- Front cover of a switchgear panel's hand drive. 1,200 a year; tooling must pay back in three years.
- Datum: main shaft's axis (x, z); depth forward of the frame.
- Room: x ±187.5, z -207 to 168.5. It starts on a plate at depth 4; fittings seat on its face at 110.
- Spacers behind: M5 at (100, -169), depth 98; M4 at (±31, -60), depth 103.
- Through it pass: handle, Ø17.8 with upright 28 x 6 cross pin, at (100, ±116); pointer disc Ø44 at (0, 0), reading 90° closed, 150° earthed; lamp case 52 x 29 at (0, -60); lock eyes 4 x 40 at (122, 116), (100, -68); hinge pegs Ø5 at x 174, z 150, 84, -6, -194.
- Gauge view: 116 x 96 at (-108, -21); screws ±64, ±55 from there.
- Through the lower edge: slides 20 wide at x 70, which crosses it at depths from 46 to 101 as it moves, and 14 wide at x 156, depth 14, which draws in clear of it when earthed. Upper edge: 25 mm wire grommet at x 25, depth 78.
- IP3X, flame retardant.

So many openings, bosses and seats in one cover suit a moulding: sheet metal would need added brackets and studs. Three years give 3,600 pieces to carry the mould; payback is still to be costed. PC-ABS V0 is tough and flame retardant.

It is a box open to the rear, 374 x 373 mm and 106 mm deep, with 3 mm walls and 1° of draft.

A 9 mm deep well brings the wall back to the M5 spacer: 110 - 9 - 3 = 98 mm. Bosses 4 mm high meet the lamp's spacers at 103 mm.

Each handle port is a 20 mm hole with an 8.5 x 36 mm slot, which leaves 1.1 mm round the nose and 1.25 mm beside the pin. The disc turns in a 45 mm hole, and two sunk marks show closed and earthed.

Three notches run in from the rear edge, so the cover slips on over slides and wires. Their sides lean 3°, so the mould's halves shut on each other there without slides.

Without a guard, the two lower notches miss IP3X, which keeps out a 2.5 mm rod. The one at x 70 is 24 to 34 mm wide and 99 mm deep round a slide only 20 mm wide and 3 mm thick, so a finger can reach the moving drive; the one at x 156 stands open, 18 x 11 mm, when earthed. The cover can't shut them itself, as it slips on over both slides. So the drive's designer is asked for a guard of 1 mm steel sheet, with no gap over 2.4 mm. Without it the cover misses IP3X.

At x 70 the guard is a hood, 24 mm wide inside and open to the front, with sides up to z -168 and out to depth 105. Its roof rises from z -200 at depth 44 to z -169 at depth 96, over the slide's highest place. A floor at z -200, 36 mm wide, shuts the notch behind and beside the hood from depth 5 to 60. To make room, the drive's front plate needs a notch 28 mm wide instead of 24, the shutter's lower end is cut back from x 58 to 56, and the slide's stem is cut away from x 56 to 60 below z -149.

At x 156 the guard is a box from x 147.5 to 177, out to depth 16 and up to z -155. The slide's tip draws in only to z -163, so the slide always fills the 16.4 x 6.4 mm opening in the box's roof.

The cover closes the hood in front. A lip behind the front wall, at z -168, stands back to depth 103, 2 mm from the slide; the bare wall would leave 6 mm.

The part in FreeCAD (millimetres):

```python
"""Ring fascia. The origin is the main shaft's axis in the cover's front face, at depth 110; y is the brief's z, and z points at the operator."""

import math
import FreeCAD as App
import Part
from FreeCAD import Vector

WIDTH = 375
HALF = WIDTH / 2
SHEET = 2  # the sheet steel behind the cover, not the cover's own wall
SEAM = 0.5  # a cover ends so far short of the panel's edge
AXIS_Z = 1190
RUN = 0.05
END_PLAY = 0.2
ROOT_R = 0.8
PLASTIC_TIGHT = 0.08
DRAFT = 1
SHUT_OFF = 3  # the lean of a moulding's edges where cavity and core shut on each other
CLEAR = {3: 3.4, 4: 4.5, 5: 5.5, 6: 6.6, 8: 9, 10: 11, 12: 13.5}
WIRE_HOLE, SHELF_GROMMET = 25, (25, -78)
FACE = 110  # depth of the fascia's front
FASCIA_Z, FASCIA_WALL, FASCIA_DRAFT, FASCIA_R = (985, 1358), 3, 1, 4
PORT_X, PORT_Z = 100, 116
EARTH, SWITCH = (PORT_X, PORT_Z), (PORT_X, -PORT_Z)
PORT_D, PORT_KEY = 20, (8.5, 36)
EYES = ((122, PORT_Z), (PORT_X, -68))  # padlock eyes of the earthing and the switching port
EYE_H = 40
EYE_T = 4
HINGE_X = 174
FLAP_Z = ((80, 154), (-198, -2))
PIVOT_H = 8
FASCIA_BOSS = 4
PIVOT_BOSS = 7.5
PIVOT_PEG = 5
BEZEL = (-108, -21)
BEZEL_SIGHT = (116, 96)
BEZEL_SCREWS = [(u * 64, v * 55) for u in (-1, 1) for v in (-1, 1)]
INDICATOR_D = 44
LAMPS_Z = -60
LAMPS_BODY = (52, 29)
LAMPS_SCREW_X = 31
FASCIA_SCREW, FASCIA_WELL = (PORT_X, -169), (14, 9)  # the screw's well: across, deep
TICK_W, TICK_L, TICK_DEEP = 4, 10, 0.5  # the marks that the position indicator is read by
STEP = 60  # from closed to open, and from open to earthed
PLATE_T = 4
THROW = 60
TAIL_R = 60
SHUTTER_OUT = 96
FEELER_W = 20
FEELER_T = 3
FEELER_X = 70
BOLT_OUT = 10
BOLT_W = 14
LIP_Z = (-169.8, -168)  # edges of the lip in front of the 20 mm slide, level with the top of the drive's guard


def polar(r, angle, about=(0, 0)):
    return about[0] + r * math.cos(math.radians(angle)), about[1] + r * math.sin(math.radians(angle))


def plus(a, b, times=1):
    return a[0] + times * b[0], a[1] + times * b[1]


def both_sides(x, others):
    return [(u * x, v) for u in (-1, 1) for v in others]


TAIL = polar(TAIL_R, THROW / 2, EARTH)
SWAY = TAIL_R - polar(TAIL_R, THROW / 2)[0]  # sideways, of the pin that moves the 14 mm slide
BOLT_YOKE = plus(TAIL, (SWAY / 2, 0))
PIVOTS = [(HINGE_X, z) for low, high in FLAP_Z for z in (low + PIVOT_H / 2, high - PIVOT_H / 2)]
LAMPS_SCREWS = both_sides(LAMPS_SCREW_X, [LAMPS_Z])
FASCIA_EDGES = [z - AXIS_Z for z in FASCIA_Z]
FEELER_OUT = SHUTTER_OUT + SHEET + END_PLAY
FASCIA_NOTCHES = [(FASCIA_EDGES[0], FEELER_X, FEELER_W / 2 + 2, FEELER_OUT + FEELER_T + SHEET), (FASCIA_EDGES[0], BOLT_YOKE[0], BOLT_W / 2 + 2, BOLT_OUT + PLATE_T + 1),
                  (FASCIA_EDGES[1], SHELF_GROMMET[0], WIRE_HOLE / 2, WIRE_HOLE / 2 - SHELF_GROMMET[1])]  # wall, x, half width, out: for feeler, door bolt and wires
UP, DOWN = Vector(0, 0, 1), Vector(0, 0, -1)


def drafted_block(inset):
    """The fascia's outer form, or with an inset its cavity."""
    lean = (deep - inset) * math.tan(math.radians(FASCIA_DRAFT))
    x, y0, y1 = HALF - SEAM - inset, low + inset, high - inset
    # a wedge narrows along y; turned about x, it narrows upward
    block = Part.makeWedge(-x, -deep, -y1, lean - y1, lean - x, x, -inset, -y0, -y0 - lean, x - lean)
    return block.rotated(Vector(0, 0, 0), Vector(1, 0, 0), 90)


def boss(at, z, d, depth, taper):
    """A round peg from z down, narrowing by its taper."""
    return Part.makeCone(d / 2, d / 2 - depth * math.tan(math.radians(taper)), depth, Vector(*at, z), DOWN)


def lip(x, y, depth):
    """A drafted rib on the back of the front wall, between two pairs of edges."""
    lean = depth * math.tan(math.radians(DRAFT))
    # turned about x like the drafted block, it narrows downward
    rib = Part.makeWedge(x[0] + lean, -FASCIA_WALL - depth, lean - y[1], -y[1], x[0], x[1] - lean, -FASCIA_WALL, -y[0] - lean, -y[0], x[1])
    return rib.rotated(Vector(0, 0, 0), Vector(1, 0, 0), 90)


def drill(points, d, depth):
    return [Part.makeCylinder(d / 2, depth, Vector(*at, 0), DOWN) for at in points]


def window(at, width, height, r=0):
    """A rectangular opening through the front."""
    block = Part.makeBox(width, height, FASCIA_WALL, Vector(at[0] - width / 2, at[1] - height / 2, -FASCIA_WALL))
    if r:
        block = block.makeFillet(r, [e for e in block.Edges if abs(e.CenterOfMass.z + FASCIA_WALL / 2) < RUN])
    return block


def port(at):
    return drill([at], PORT_D, FASCIA_WALL) + [window(at, *PORT_KEY)]


def fascia_notch(wall, x, half, out):
    mouth = half + out * math.tan(math.radians(SHUT_OFF))
    y, top = wall - 2 * FASCIA_WALL, out - FACE
    profile = Part.makePolygon([Vector(x - mouth, y, -FACE), Vector(x + mouth, y, -FACE), Vector(x + half, y, top), Vector(x - half, y, top), Vector(x - mouth, y, -FACE)])
    notch = Part.Face(profile).extrude(Vector(0, 4 * FASCIA_WALL, 0))
    corners = [e for e in notch.Edges if e.CenterOfMass.z > top - RUN and abs(e.CenterOfMass.x - x) > half / 2]
    return notch.makeFillet(1.5, corners)


(low, high), deep = FASCIA_EDGES, FACE - PLATE_T
bezel_screws = [plus(BEZEL, at) for at in BEZEL_SCREWS]

# shell
outside = drafted_block(0)
outside = outside.makeFillet(FASCIA_R, [e for e in outside.Edges if e.CenterOfMass.z > -RUN and abs(e.CenterOfMass.x) > HALF / 2])
cavity = drafted_block(FASCIA_WALL)
cavity = cavity.makeFillet(FASCIA_WALL / 3, [e for e in cavity.Edges if e.CenterOfMass.z > RUN - deep])
fascia = outside.cut(cavity)

# screw well and bosses, with rounded roots
bosses = [boss(FASCIA_SCREW, -FASCIA_WALL, FASCIA_WELL[0] + 2 * FASCIA_WALL, FASCIA_WELL[1], 2)]
for points, d in ((bezel_screws, 7), (PIVOTS, PIVOT_BOSS), (LAMPS_SCREWS, 8.5)):
    bosses += [boss(at, -FASCIA_WALL, d, FASCIA_BOSS, DRAFT) for at in points]
fascia = fascia.multiFuse(bosses).removeSplitter()
# full circles on the back of the front wall
roots = [e for e in fascia.Edges if len(e.Vertexes) == 1 and e.Length > ROOT_R and abs(e.CenterOfMass.z + FASCIA_WALL) < RUN]
fascia = fascia.makeFillet(ROOT_R, roots)
well = boss(FASCIA_SCREW, 0, FASCIA_WELL[0], FASCIA_WELL[1], 2)
well = well.makeFillet(ROOT_R, [e for e in well.Edges if e.CenterOfMass.z < RUN - FASCIA_WELL[1]])
fascia = fascia.cut(well)

# lip that closes the drive's guard in front of the 20 mm slide; it stands back as far as the notch's end
lip_half = FEELER_W / 2 + 1
fascia = fascia.fuse(lip((FEELER_X - lip_half, FEELER_X + lip_half), LIP_Z, FACE - FASCIA_WALL - FASCIA_NOTCHES[0][3]))

# marks
for angle in (90, 90 + STEP):  # closed and earthed
    tick = Part.makeBox(TICK_L, TICK_W, TICK_DEEP, Vector(INDICATOR_D / 2 + 2, -TICK_W / 2, -TICK_DEEP))
    fascia = fascia.cut(tick.rotated(Vector(0, 0, 0), UP, angle))

# openings in the front
openings = port(EARTH) + port(SWITCH)
openings += drill([(0, 0)], INDICATOR_D + 2 * SEAM, FASCIA_WALL)
openings.append(window(BEZEL, *BEZEL_SIGHT, 3))
openings.append(window((0, LAMPS_Z), LAMPS_BODY[0] + SEAM, LAMPS_BODY[1] + SEAM, 2))
openings += [window(at, EYE_T - PLASTIC_TIGHT, EYE_H) for at in EYES]
for points, d in ((bezel_screws, 2.3), (LAMPS_SCREWS, CLEAR[4]), (PIVOTS, PIVOT_PEG), ([FASCIA_SCREW], CLEAR[5])):
    openings += drill(points, d, FASCIA_WELL[1] + FASCIA_WALL)
for opening in openings:
    fascia = fascia.cut(opening)

# notches in the walls
for notch in FASCIA_NOTCHES:
    fascia = fascia.cut(fascia_notch(*notch))

result = fascia.removeSplitter()
Part.show(result)
```
